- Pivot for one jaw of a bolt cutter, carried by a plate on each side of the jaw.
- Stack from the head down: plate 4.76 mm, gap of 6.6 mm holding the 6.5 mm jaw, plate 4.76 mm, washer 1.6 mm, M8 lock nut 9.2 mm high.
- All three holes are 8.5 mm in diameter. The jaw turns on the bolt with 0.1 mm of play.
- Load: 23.4 kN across the bolt, from the jaw to both plates.
- The nut is run up with one spanner; nobody can hold the head. It stops where the jaw just swings.
- Rain and mud; oiled by the user.
- Needed: 100,000 a year.

The load crosses two shear planes. An 8.4 mm shank has 55.4 mm², so it sees 211 MPa, which boron steel 23MnB4 hardened to class 10.9 carries easily.

As nobody holds the head, it needs no drive. It is a plain dome, 11.5 mm across and 3 mm high. Under it, a band 8.6 mm in diameter and 4 mm long is knurled to bite into the first plate and stop the bolt turning.

The plain shank is 15.8 mm long. It bears on 4.4 mm of the far plate, yet ends 0.3 mm short of that plate's outer face, so the nut presses on the washer and never runs onto the shank. At 28.5 mm under the head, 31.5 mm overall, the point stands 1.6 mm beyond the lock nut, so its insert grips full thread.

Cold heading and thread rolling suit the quantity. The bolt is blackened after hardening.

CAD program (OpenSCAD, mm):

```openscad
/* Jaw bolt. */

$fn = 96;

PLAY = 0.1; // of the shank in its holes, on the diameter
JAW_HOLE = 8.5;
JAW_THREAD = 8;
JAW_BOLT_L = 28.5;
JAW_SHANK_L = 15.8;
// lengths of the cone from shank to thread and of the point's chamfer
SHANK_CONE = 0.3;
BOLT_POINT = 0.5;
DOME_D = 11.5;
DOME_RIM = 1.3;
DOME_H = 3;
DOME_ROUND = 0.8;
// drawn plain and as headed; the rolled crests rise to 8.85 and bite into the plate under the head
KNURL_D = 8.6;
KNURL_L = 4;

ARC_STEPS = 24;

// Half section of a bolt below its head: plain bearing shank, cone, thread and point.
module shank(hole, plain, thread, length) {
    r = (hole - PLAY) / 2;
    major = thread / 2;
    polygon([
        [0, 0],
        [r, 0],
        [r, -plain],
        [major, -plain - SHANK_CONE],
        [major, BOLT_POINT - length],
        [major - BOLT_POINT, -length],
        [0, -length]
    ]);
}

// The top of a jaw bolt's head, from the axis to the rim.
function dome_profile() =
    let (
        crown_r = DOME_D / 2 - DOME_ROUND,
        sphere_r = (crown_r^2 + DOME_ROUND^2) / (2 * DOME_ROUND),
        crown_angle = asin(crown_r / sphere_r),
        // the rounding leaves the crown tangentially and ends at the rim
        normal = [sin(crown_angle), cos(crown_angle)],
        start = [crown_r, DOME_H - DOME_ROUND],
        chord = [DOME_D / 2, DOME_RIM] - start,
        round_r = -(chord * chord) / (2 * chord * normal),
        centre = start - round_r * normal,
        end = start + chord - centre,
        a0 = 90 - crown_angle,
        a1 = atan2(end[1], end[0])
    )
    concat(
        [for (i = [0 : ARC_STEPS])
            let (a = crown_angle * i / ARC_STEPS)
            [sphere_r * sin(a), DOME_H - sphere_r * (1 - cos(a))]],
        [for (i = [1 : ARC_STEPS - 1])
            let (a = a0 + (a1 - a0) * i / ARC_STEPS)
            centre + round_r * [cos(a), sin(a)]],
        [[DOME_D / 2, DOME_RIM]]
    );

module head() {
    polygon(concat(dome_profile(), [[DOME_D / 2, 0], [0, 0]]));
}

module knurl() {
    translate([0, -KNURL_L])
        square([KNURL_D / 2, KNURL_L]);
}

rotate_extrude()
    union() {
        head();
        knurl();
        shank(JAW_HOLE, JAW_SHANK_L, JAW_THREAD, JAW_BOLT_L);
    }
```
